- Front half of a toy robot's forearm; the same piece serves left and right. 200,000 a year.
- Datum: elbow axis (along x) at y = z = 0, arm hanging toward -z, y backward. The rear half meets it at y = 0.
- Elbow piece: 8.7 mm wide, with 3.4 mm pins on both sides at z = -10.9 and -16, reaching x = ±6.2. It must sit fast in the forearm.
- Upper arm: ends in a barrel of 7.8 mm radius and 15.6 mm length about the elbow axis, and turns 45 degrees.
- Hand: a ring with a neck of 12 mm radius from z = -29.2 to -31.7, and a flange of 13.4 mm radius above it. Gaps some 7 mm wide in the flange, front and rear, let in the two halves' screw bosses; the rear half's, 7.3 mm across, reaches through the flange and keeps the hand from turning.
- One screw from behind, at x = 0, z = -25.7.
- Two thin wires pass from elbow to hand.
- Load: a child pulls the hand with 70 N.

With only one screw, the two halves must hold elbow and hand by their shape. This half is ABS, moulded with its pull along y, so seats cut in the seam need no slides.

Two ribs stand 4.5 mm either side of the middle, 0.15 mm off the elbow piece, and locate it. Half-round seats in them take the four pins. They are 1.3 mm thick at the seam, and each seat backs half a pin, 1.7 mm. Even if the rear half's seats take no share, 70 N makes 70/(4 x 1.7 x 1.3) = 8 MPa, where ABS yields at some 40 MPa.

At the bottom, the floor of the cone has a half-hole of 12 mm radius. It closes round the ring's neck and holds its flange with 1.4 mm of overlap.

The screw boss is 4.6 mm across, with a spigot that lines up the rear half. Beside it the cone stays hollow for the wires. The opening at the top clears the barrel. Four ribs on the front and a panel at each side are surface relief, symmetrical so that one tool serves both arms.

The part in CadQuery (millimetres):

```python
"""Forearm front."""

import math
import cadquery as cq

DRAFT = 0.8
CORE_DRAFT = 0.6
PILOT = 1.7
BOSS = 4.6  # the boss that a screw bites in
SPIGOT, SPIGOT_HIGH = 3.7, 1.0  # each boss ends in a spigot that locates the other half
KNUCKLE_HALF = 4.35
KNUCKLE_PLAY = 0.15  # the forearm's front ribs locate the knuckle
TRUNNION = 3.4
KNUCKLE_PINS_Z = (-10.9, -16)
FOREARM_TOP, FOREARM_SCREW, CUFF_RIBS = -4, -25.7, (-17.7, -20.4, -23.1, -25.8)
SIDE_PANEL = (4.5, -26, -14.5)  # half width, from z, to z
RING_NECK = 12


def outline(points):
    """An outline (r, z) on XZ. Corners are rounded by their third number."""
    path = cq.Workplane("XZ").moveTo(*points[0])
    for before, corner, after in zip(points, points[1:], points[2:] + points[:1]):
        if len(corner) == 2:
            path = path.lineTo(*corner)
            continue
        here = cq.Vector(*corner[:2])
        u, v = cq.Vector(*before[:2]) - here, cq.Vector(*after[:2]) - here
        reach = min(corner[2] / math.tan(u.getAngle(v) / 2), 0.49 * u.Length, 0.49 * v.Length)
        a, b = here + u.normalized() * reach, here + v.normalized() * reach
        path = path.lineTo(a.x, a.y).tangentArcPoint((b.x, b.y), relative=False)
    return path.close()


def spun(points):
    """An outline (r, z) revolved half a turn about Z, on the front side of y = 0."""
    return outline(points).revolve(180, (0, 0, 0), (0, -1, 0))


def screw_rod(d, start, end, draft):
    """A round body along Y on the screw's axis, of diameter d at start, narrowing by draft toward end."""
    long = abs(end - start)
    return cq.Workplane(
        obj=cq.Solid.makeCone(
            d / 2,
            d / 2 - long * math.tan(math.radians(draft)),
            long,
            cq.Vector(0, start, FOREARM_SCREW),
            cq.Vector(0, end - start, 0),
        )
    )


def sleeve(out=0):
    """The forearm's cone, with a band and a bead at its top."""
    return spun([
        (0, FOREARM_TOP + 0.4),
        (10.4 + out, FOREARM_TOP - 0.3, 0.6),
        (11.2 + out, -9),
        (12.1 + out, -9.2, 0.4),
        (12.3 + out, -10.1, 0.4),
        (11.9 + out, -10.4),
        (16.7 + out, -30.4, 1.8),
        (0, -31.5),
    ])


# Cuff ribs and side panels, raised a little from the sleeve
ribs = (
    cq.Workplane("XZ")
    .workplane(offset=8)
    .pushPoints([(0, z) for z in CUFF_RIBS])
    .rect(8, 2.1)
    .extrude(12)
    .edges("|Y")
    .fillet(0.4)
)
half_width, low, high = SIDE_PANEL
panels = (
    cq.Workplane("XZ")
    .workplane(offset=-1)
    .pushPoints([(s * 15, (low + high) / 2) for s in (1, -1)])
    .rect(10, high - low)
    .extrude(half_width + 1, taper=DRAFT)
)
shell = sleeve().union(ribs.intersect(sleeve(0.7))).union(panels.intersect(sleeve(0.4)))

# Two drafted ribs from the seam to the wall
inner = KNUCKLE_HALF + KNUCKLE_PLAY
low, high = KNUCKLE_PINS_Z[-1] - 3.2, -8
knuckle_ribs = (
    cq.Workplane("ZX")
    .workplane(offset=-14)
    .pushPoints([((low + high) / 2, s * (inner + 0.65)) for s in (1, -1)])
    .rect(high - low, 1.7)
    .extrude(14.3, taper=DRAFT)
)

# The hollow leaves the ribs and the screw boss standing
hollow = (
    spun([(0, FOREARM_TOP - 1), (9.2, FOREARM_TOP - 1.6), (9.9, -10), (14.8, -29.1), (0, -30.1)])
    .cut(knuckle_ribs)
    .cut(screw_rod(BOSS, 1, -40, -CORE_DRAFT))
)
trunnions = (
    cq.Workplane("YZ")
    .pushPoints([(0, z) for z in KNUCKLE_PINS_Z])
    .circle((TRUNNION + 0.1) / 2)
    .extrude(6.6, both=True)
)
shell = shell.cut(hollow).cut(trunnions)

# Spigot, with the screw's pilot hole and the chamfer at its mouth
shell = (
    shell.union(screw_rod(SPIGOT, -0.5, SPIGOT_HIGH, 3))
    .cut(screw_rod(PILOT + 0.08, SPIGOT_HIGH + 0.1, -12, CORE_DRAFT))
    .cut(screw_rod(PILOT + 0.6, SPIGOT_HIGH + 0.1, SPIGOT_HIGH - 0.3, 45))
)

# The holes for the elbow and the ring
elbow = (
    cq.Workplane("XY")
    .workplane(offset=-6.2)
    .rect(15.8, 14.2)
    .extrude(4.2)
    .edges("|Z")
    .fillet(4.8)
)
ring = cq.Workplane("XY").workplane(offset=-33).circle(RING_NECK).extrude(4.5)

result = shell.cut(elbow).cut(ring)
```
